A welded box beam rocks on a central pivot and carries a wheel at each end of an unmanned vehicle; this part closes the box from below. Measured from the pivot axis, the axles are at ±480 mm and 100 below, and a chain round each sweeps down to 193 below. The box is 92 mm wide over two side walls of 2.28 mm steel. Its top sheet peaks 331 above the pivot and comes round both ends to ±570.5, 180 below, where it arrives at 21.5° to the horizontal and must be met. Two stop blocks, each 50 long and reaching under both walls, are welded beneath at ±119, with their upper faces 65 below the pivot; each takes 24 kN. A landing wheel pushes up with 6.1 kN. The underside meets mud and stones. We need 120 a year.

The sheet has to pass under both chains yet rise to the stop blocks in the middle, so it becomes an arch between two low legs. I laser cut it from 2.28 mm S355, like the walls it is welded to, and fold it six times at 3 mm inside radius. The legs run flat at 205 below the pivot, which leaves 9 mm under the chain. From there the sheet climbs at 39.5° to the arch at 65 below. Its ends slope at 21.5° and butt against the top sheet in a straight line.

The band is 87.44 mm wide, to fit between the walls. On the arch and on both slopes a pair of 20 mm tabs reaches out to the full 92, so the walls locate it for welding.

A landing bends the beam with 6.1 × 0.48 = 2.9 kN m. Over a depth of 0.396 m that is 7.4 kN in this sheet, or 37 MPa even if the walls took none.

The model, in FreeCAD:

```python
"""Beam belly."""

import math
import FreeCAD as App
import Part
from FreeCAD import Vector

BEAM_SHEET = 2.28
BEAM_BEND = 3
TAB_L = 20
BEAM_X0, BEAM_X1 = 322, 414
BEAM_INSIDE = BEAM_X1 - BEAM_X0 - 2 * BEAM_SHEET
BEAM_BACK = [(570.5, -180), (601, -168), (601, -64), (110, 331)]
ARCH_Z = -65
BEAM_BELLY = [BEAM_BACK[0], (507, -205), (400, -205), (230, ARCH_Z)]


def mirrored(half):
    """Half a profile, continued through its mirror image."""
    return [*half, *((-x, y) for x, y in reversed(half))]


def inset(points, by):
    """The parallel to a chain of corners, on its left."""
    chain = [Vector(x, y, 0) for x, y in points]
    normals = [Vector(a.y - b.y, b.x - a.x, 0).normalize() for a, b in zip(chain, chain[1:])]
    pairs = zip([normals[0], *normals], [*normals, normals[-1]])
    moved = [p + (m + n) * (by / (1 + m.dot(n))) for p, (m, n) in zip(chain, pairs)]
    return [(p.x, p.y) for p in moved]


def bend_angles(points):
    """Degrees by which a chain turns left at each inner corner."""
    headings = [math.degrees(math.atan2(b[1] - a[1], b[0] - a[0])) for a, b in zip(points, points[1:])]
    return [(b - a + 180) % 360 - 180 for a, b in zip(headings, headings[1:])]


def tabbed(line):
    """The stretches of a beam's band that have a tab in each wall."""
    return [(a, b) for a, b in zip(line, line[1:]) if math.dist(a, b) > 10 * TAB_L]


BEAM_BELLY_LINE = mirrored(BEAM_BELLY)[::-1]


def rounded(points, radii):
    """A polygon with a radius at each corner."""
    corners = [Vector(x, y, 0) for x, y in points]
    arcs = []
    for i, (p, r) in enumerate(zip(corners, radii)):
        if not r:
            arcs.append((p, p, p))
            continue
        u = (corners[i - 1] - p).normalize()
        v = (corners[(i + 1) % len(corners)] - p).normalize()
        half = u.getAngle(v) / 2
        reach = r / math.tan(half)
        middle = p + (u + v).normalize() * (r / math.sin(half) - r)
        arcs.append((p + u * reach, middle, p + v * reach))
    edges = []
    for i, (start, middle, end) in enumerate(arcs):
        if radii[i]:
            edges.append(Part.Arc(start, middle, end).toShape())
        edges.append(Part.LineSegment(end, arcs[(i + 1) % len(arcs)][0]).toShape())
    return Part.Face(Part.Wire(edges))


def outer_radii(line, t, r):
    return [0, *(r + t if angle > 0 else r for angle in bend_angles(line)), 0]


def folded(line, t, r):
    """Section of a sheet that is folded along a line and lies on its left."""
    outer = outer_radii(line, t, r)
    return rounded([*line, *inset(line, t)[::-1]], [*outer, *(2 * r + t - v if v else 0 for v in outer[::-1])])


def tab_places(line):
    """On a band's outer face, with Y pointing into the beam."""
    return [
        App.Placement(
            Vector((a[0] + b[0]) / 2, (a[1] + b[1]) / 2, 0),
            App.Rotation(Vector(0, 0, 1), math.degrees(math.atan2(b[1] - a[1], b[0] - a[0]))),
        )
        for a, b in tabbed(line)
    ]


def beam_band(line):
    section = folded(line, BEAM_SHEET, BEAM_BEND)
    band = section.translated(Vector(0, 0, -BEAM_INSIDE / 2)).extrude(Vector(0, 0, BEAM_INSIDE))
    width = BEAM_X1 - BEAM_X0
    tab = Part.makeBox(TAB_L, BEAM_SHEET, width, Vector(-TAB_L / 2, 0, -width / 2))
    tabs = [tab.transformed(place.toMatrix()) for place in tab_places(line)]
    return band.multiFuse(tabs).removeSplitter()


def make_beam_belly():
    return beam_band(BEAM_BELLY_LINE)


result = make_beam_belly()
Part.show(result)
```
